I need the fast shaft of an exoskeleton's knee drive. It carries everything that spins, at up to 2,700 rpm and 1.4 N m. Positions run from the gear's wave generator (its front face is 0) toward the brake.

| Neighbour | Position, mm | Bore, mm |
|---|---|---|
| Wave generator, clamped by an M10 x 0.75 nut in front | 0 to 8 | 11.9, flats 10.2 |
| Ball bearings 12 x 21 x 5 | 8 to 13 and 31.5 to 36.5 | 12 |
| Motor's magnet ring | 15 to 29 | 33 |
| Brake disc | 38 to 44.5 | 11.9, flats 10.2 |
| Encoder ring | 52.9 to 55.7 | 10 |

A gear hub, which turns slowly with the joint, ends at −7.5, and an encoder board starts at 57. A 5.5 mm spindle, turning with the joint, runs right through the shaft and must not touch it. 100 a year.

Torque hardly loads this shaft. Even a plain tube of 10.1 mm outside and 6.5 mm inside, its size at the flats, sees only 8 MPa at 1.4 N m. The neighbours and concentricity set the shape, so it is turned from 42CrMo4.

The 6.5 mm bore leaves 0.5 mm all round the spindle. Bearing journals are 12.01 mm for a light press. The wave generator centres on a round 11.89 mm seat; two flats, 10.1 mm across, only key it, so their play does not push it off centre. A second pair of flats drives the brake disc.

A drum of 32.97 mm takes the magnet ring, with a 34.5 mm collar in front to set its position. Shoulders of 14.5 mm stop the bearings' inner rings without reaching the outer ones. A relief behind the M10 thread lets the nut clamp fully.

The ends stand at −5.5 and 55.3, clear of hub and board.

The part in CadQuery (millimetres):

```python
"""Knee rotor shaft. z runs toward the brake; the wave generator's front face, position 0 in the brief, is at z = 35."""

import cadquery as cq

PILOT = 0.03
TIGHT = 0.01
LEAD_IN = 0.5
REGISTER = 0.01
CUP_TOP = 72.5
STACK_Z = 52
STACK = 10
ROTOR_BORE = 33
MOTOR_BEARING, FRONT_BEARING_Z, REAR_BEARING_Z = (12, 21, 5), 43, 66.5
SHAFT_END = 29.5
SHAFT_BORE = 6.5
SHAFT_SEAT = 11.9
SHAFT_FLATS = 10.2
GENERATOR_Z = 35
FLATS_PLAY = 0.1  # off the shaft's flats: the round seat centres the wave generator, and the nut clamps it
BRAKE_L = 14.5
SHAFT_RELIEF = 8.9, GENERATOR_Z - 1.2, GENERATOR_Z + 0.3
POLE_RING = (10, 30, 2.8)
POLE_RING_LIFT = 0.9
SHAFT_TIP = 3.3
MOTOR_END = {"hip": CUP_TOP, "knee": CUP_TOP + BRAKE_L}


def turn(*outline):
    """Revolves an outline of (diameter, z) corners about z. A third number chamfers that corner."""
    points = [cq.Vector(p[0] / 2, p[1], 0) for p in outline]
    broken = []
    for k, (corner, p) in enumerate(zip(outline, points)):
        beside = points[k - 1], points[(k + 1) % len(points)]
        broken += [p + (q - p).normalized() * corner[2] for q in beside] if len(corner) > 2 else [p]
    return cq.Workplane("XZ").polyline([(p.x, p.y) for p in broken]).close().revolve(360, (0, 0, 0), (0, 1, 0))


joint = "knee"

journal, width, shoulder = MOTOR_BEARING[0] + TIGHT, MOTOR_BEARING[2], 14.5
drum, magnets, ring_z = ROTOR_BORE - PILOT, (STACK_Z - 2, STACK_Z + STACK + 2), MOTOR_END[joint] + POLE_RING_LIFT
land, end, tip, (root, *relief) = SHAFT_SEAT - REGISTER, POLE_RING[0] - PILOT, MOTOR_END[joint] + SHAFT_TIP, SHAFT_RELIEF
shaft = turn(
    (SHAFT_BORE, SHAFT_END), (10, SHAFT_END, LEAD_IN), (10, relief[0]), (root, relief[0]), (root, relief[1]), (land, relief[1], 0.3),  # M10 x 0.75
    (land, FRONT_BEARING_Z), (journal, FRONT_BEARING_Z + 0.3), (journal, FRONT_BEARING_Z + width), (shoulder, FRONT_BEARING_Z + width),
    (shoulder, magnets[0] - 1), (34.5, magnets[0] - 1), (34.5, magnets[0]), (drum, magnets[0]), (drum, magnets[1], LEAD_IN), (shoulder, magnets[1]),
    (shoulder, REAR_BEARING_Z), (journal, REAR_BEARING_Z), (journal, REAR_BEARING_Z + width), (land, REAR_BEARING_Z + width + 0.3),
    (land, ring_z, 0.3), (end, ring_z), (end, tip, 0.3), (SHAFT_BORE, tip))

flat_l = BRAKE_L + 1
for z in [FRONT_BEARING_Z - flat_l] + [CUP_TOP + 0.5] * (joint == "knee"):  # flats for wave generator and brake
    shaft = shaft.cut(
        cq.Workplane("XY", origin=(0, 0, z))
        .pushPoints([(side * (SHAFT_FLATS - FLATS_PLAY + 4) / 2, 0) for side in (-1, 1)])
        .box(4, journal, flat_l, centered=(True, True, False))
    )

result = shaft
```
